This shaft brings belt power into the gearbox of a motor tiller and carries a gear cluster that slides along it. Distances are from the middle between its bearings.
- Bearings: two 6202 (15 x 35 x 11 mm), inner faces at 48 mm on either side.
- Gear cluster: hexagon bore 17.1 mm across flats, 47 mm long, sliding 23 mm each way from the middle under torque.
- Left side: a 15 mm lip seal between 64 and 71 mm.
- Beyond it, a belt pulley with a 14 mm bore; its hub runs from 103 to 146 mm. It takes a 5 x 5 x 25 mm key and must be held endways.
- Load: 23 Nm, with a belt pull of 520 N at 141 mm, turning at up to 1,800 rpm.
- Oil inside the case, dust outside.
- 4,000 a year.

The cluster must slide and drive at once, so I make the middle a hexagon, 17 mm across flats, which gives 0.1 mm of play in the bore. It runs the full 96 mm between the bearings, since the cluster reaches 46.5 mm from the middle at each end of its travel. Its ends are the bearing shoulders.

The 15 mm journals are 0.01 mm oversize for a tight fit, and the left one runs on under the seal. The belts pull 88 mm beyond the bearing's middle: 520 N x 0.088 m = 46 Nm, or 138 MPa in 15 mm. I choose 42CrMo4, turned from hexagon bar, hardened and tempered to 34 HRC, with ground seats. Under the seal that is too soft, as dust at the lip would wear a groove, so the left journal is induction-hardened to at least 55 HRC from 62 to 73 mm before it is ground.

The pulley seat is 14 mm with a keyway 3 mm deep. It ends 1 mm inside the hub, so that a washer under an M6 end screw clamps the pulley. The shoulder there is only 0.5 mm high, and fatigue at the keyway has to be tested. It stays square to hold the pulley, so the shaft has no lead-in for the seal, and this edge and the keyway would cut the lip. I therefore have the seal fitted before the key, over a thin sleeve that slips on the 14 mm seat up to the shoulder. The sleeve is 15.1 mm outside, 0.09 mm more than the journal, so the lip slides off it without meeting the edge. Its nose reaches past the shaft's end and tapers to 13 mm, to enter the lip.

The part in FreeCAD (millimetres):

```python
"""Input shaft."""

import math

import FreeCAD as App
import Part
from FreeCAD import Vector

input_af = 17
journal_grip = 0.01
room_x = 48
pulley_hub_x = (-97, -103)
pulley_end = -146
pulley_seat = 14
key_size = (5, 25)
key_x = -117

journal_r = (15 + journal_grip) / 2
seat_r = (pulley_seat - 0.02) / 2
left_end = pulley_end + 1
right_end = room_x + 11
lead = 0.8


def revolved(points):
    """A solid of revolution about z from its (radius, z) outline."""
    outline = [Vector(r, 0, z) for r, z in points]
    face = Part.Face(Part.makePolygon(outline + outline[:1]))
    return face.revolve(Vector(0, 0, 0), Vector(0, 0, 1), 360)


def key_seat(shaft_d, depth=3):
    """A DIN 6885 key of 5 x 5 in a shaft along z, on its +y side."""
    y = shaft_d / 2 - depth
    r = key_size[0] / 2
    end = key_size[1] / 2
    c = end - r
    slot = Part.Wire([
        Part.LineSegment(Vector(r, y, -c), Vector(r, y, c)).toShape(),
        Part.Arc(Vector(r, y, c), Vector(0, y, end), Vector(-r, y, c)).toShape(),
        Part.LineSegment(Vector(-r, y, c), Vector(-r, y, -c)).toShape(),
        Part.Arc(Vector(-r, y, -c), Vector(0, y, -end), Vector(r, y, -c)).toShape(),
    ])
    return Part.Face(slot).extrude(Vector(0, key_size[0], 0))


# Round shaft with its journals, pulley seat and lead-ins
# The pulley's shoulder stays square: the seal is fitted over a sleeve
shaft = revolved([
    (0, left_end),
    (seat_r - 0.5, left_end),
    (seat_r, left_end + lead),
    (seat_r, pulley_hub_x[1]),
    (journal_r, pulley_hub_x[1]),
    (journal_r, right_end - lead),
    (journal_r - 0.5, right_end),
    (0, right_end),
])

# Hexagon between the shoulders
corner_r = input_af / 2 / math.cos(math.radians(30))
corners = [
    Vector(
        corner_r * math.cos(math.radians(60 * i)),
        corner_r * math.sin(math.radians(60 * i)),
        -room_x,
    )
    for i in range(6)
]
hexagon = Part.Face(Part.makePolygon(corners + corners[:1])).extrude(
    Vector(0, 0, 2 * room_x)
)

# Stepped hole in the pulley end
end_hole = revolved([
    (0, left_end),
    (3, left_end),
    (3, left_end + 10),
    (2.5, left_end + 10),
    (2.5, left_end + 13),
    (0, left_end + 14.5),
])

result = (
    shaft.fuse(hexagon)
    .cut(key_seat(pulley_seat).translated(Vector(0, 0, key_x)))
    .cut(end_hole)
    .removeSplitter()
)
Part.show(result)
```
